- A cam on a lift's carriage that works a roller switch if the carriage runs past its top or bottom floor.
- Two switches stand on one column, one for each end of travel. Their plungers point level at the vane's face, with rollers 20 mm in diameter and 8 mm wide.
- The roller's middle is 137 mm sideways from the upright steel plate that carries the vane.
- The face must push a plunger in by 5 mm. The contact opens at 2.5 mm; the stroke is 7 mm. The spring gives about 20 N.
- The contact must open within 20 mm past the floor. It must stay open while the carriage, at up to 0.3 m/s, meets buffers at 42 mm and squeezes them by up to 60 mm.
- 4 a year.

The vane needs a flat that holds the plunger in and a slope that leads the roller onto it. Each switch is met from its own side, so there is a slope at both ends. I fold it from one 5 mm S235 strip with two bends.

The flat is 100 mm long. At a floor its end stands 22 mm short of the roller. The slopes lean back at 30 degrees, so the plunger reaches 2.5 mm about 7 mm before the flat arrives, and the contact opens about 15 mm past the floor. The flat holds it until 122 mm, beyond the 102 mm where the squeezed buffers stop the carriage.

Each slope is 30 mm long and falls back 15 mm, three times the push, so the roller always lands on the slope and not on the sheet's edge.

The vane is 160 mm wide and welded to the plate by one edge. It reaches 19 mm beyond the roller's end. At 5 mm thick it gives less than 0.1 mm under the spring.

The part in CadQuery (millimetres):

```python
"""Switch vane. Cam for the limit switches, with a ramp at each end; its face lies on y = 0.

It is drawn lying down: the carriage travels along x, and the edge on z = 0 is welded to the plate.
"""

import math

import cadquery as cq

VANE = (160, 100, 5)
VANE_RAMP = 30
VANE_ANGLE = 30

width, length, t = VANE
angle = math.radians(VANE_ANGLE)
end_x = length / 2 + VANE_RAMP * math.cos(angle)
end_y = VANE_RAMP * math.sin(angle)
inside_end_x = end_x - t * math.sin(angle)
inside_end_y = end_y + t * math.cos(angle)
inside_bend_x = length / 2 - t * math.tan(angle / 2)

# Section of a folded sheet; the inside radius is its thickness.
vane = (
    cq.Workplane("XY")
    .polyline([
        (-end_x, end_y),
        (-length / 2, 0),
        (length / 2, 0),
        (end_x, end_y),
        (inside_end_x, inside_end_y),
        (inside_bend_x, t),
        (-inside_bend_x, t),
        (-inside_end_x, inside_end_y),
    ])
    .close()
    .extrude(width)
    .faces("-Y").edges("|Z").fillet(2 * t)
    .faces("+Y").edges("|Z").fillet(t)
)

result = vane
```
